A servo motor's stator has twelve teeth, each wound with its own coil. This part keeps the wire off one flank of a tooth; two serve each tooth, so 480,000 are needed a year.

Measured from the motor axis and the tooth's middle plane:
- Tooth: flanks 5.4 mm apart, between a tip face at 19 mm and a yoke face at 31.5 mm, both square to the tooth. Slot corners have a radius of 0.6 mm.
- Core: 54 mm long.
- The slot's middle plane lies 15° from the tooth's. The neighbouring tooth carries a mirrored coil and liner. Between the coils a 1.25 mm channel must stay open at mid-depth for resin.
- Slot opening at the tip: 2.2 mm.
- End caps on the tooth: 5.4 mm wide, 2.5 mm high, one at each core end.
- Coil: 0.85 mm enamelled wire, wound under tension by a flyer while the slot is opened wide.
- Amplifier pulses of about 300 V to the earthed core; 130 °C; resin is moulded in afterwards.

The section is constant along the core, so I extrude it in PET and cut it to length; at 480,000 a year no piece needs its own folding.

- **Wall 0.5 mm:** it insulates 300 V with ample reserve and survives the pull of the wire at the tooth's edges.
- **Length 58 mm:** 2 mm stands out at each core end, beside the end cap, so wire and steel never meet round a bare edge.
- **Section:** it follows tip face, flank and yoke face, then turns back over the coil with a flap at each end. The flaps reach 2.5 mm into the slot's depth and stop 0.125 mm short of its middle, so two liners fit side by side. Between the flaps the resin channel stays open.
- **Folds:** the outer radius of 0.9 mm clears the slot's 0.6 mm corners.

PET is flexible enough for the flaps to bend aside for the flyer.

The part in build123d (millimetres):

```python
"""Slot liner. Lines one flank of a tooth, stands out of the core at both ends, and closes over the coil with two flaps."""

from math import cos, radians, tan
from build123d import *

SHEET_T = 0.5
SHEETS = 108
CORE_L = SHEETS * SHEET_T
TEETH = 12
TOOTH_W = 5.4
TIP_BACK = 19
YOKE_FACE = 31.5
HALF_PITCH = 180 / TEETH
LINER_T, LINER_FOLD_R, LINER_OVERHANG, LINER_FLAP, COIL_GAP = 0.5, 0.4, 2, 2.5, 1.25


def slope(degrees):
    return tan(radians(degrees))


def level(z):
    return Plane.XY.offset(z)


def beside_gap(along, gap):
    """How far from the tooth's middle a line lies that keeps half that gap from the slot's middle."""
    return along * slope(HALF_PITCH) - gap / 2 / cos(radians(HALF_PITCH))


def liner_face(inset):
    """One face of the liner on a tooth's flank, from flap to flap, as (along, across)."""
    tip, floor, flank, gap = TIP_BACK + inset, YOKE_FACE - inset, TOOTH_W / 2 + inset, COIL_GAP - 2 * (LINER_T - inset)
    on_gap = lambda along: (along, beside_gap(along, gap))
    return [on_gap(TIP_BACK + LINER_FLAP), on_gap(tip), (tip, flank), (floor, flank), on_gap(floor), on_gap(YOKE_FACE - LINER_FLAP)]


with BuildPart() as p:
    with BuildSketch(level(-LINER_OVERHANG)):
        with BuildLine():
            outer, inner = (FilletPolyline(*liner_face(inset), radius=LINER_FOLD_R + LINER_T - inset) for inset in (0, LINER_T))
            for end in (0, 1):
                Line(outer @ end, inner @ end)
        make_face()
    extrude(amount=CORE_L + 2 * LINER_OVERHANG, dir=(0, 0, 1))

result = p.part
```
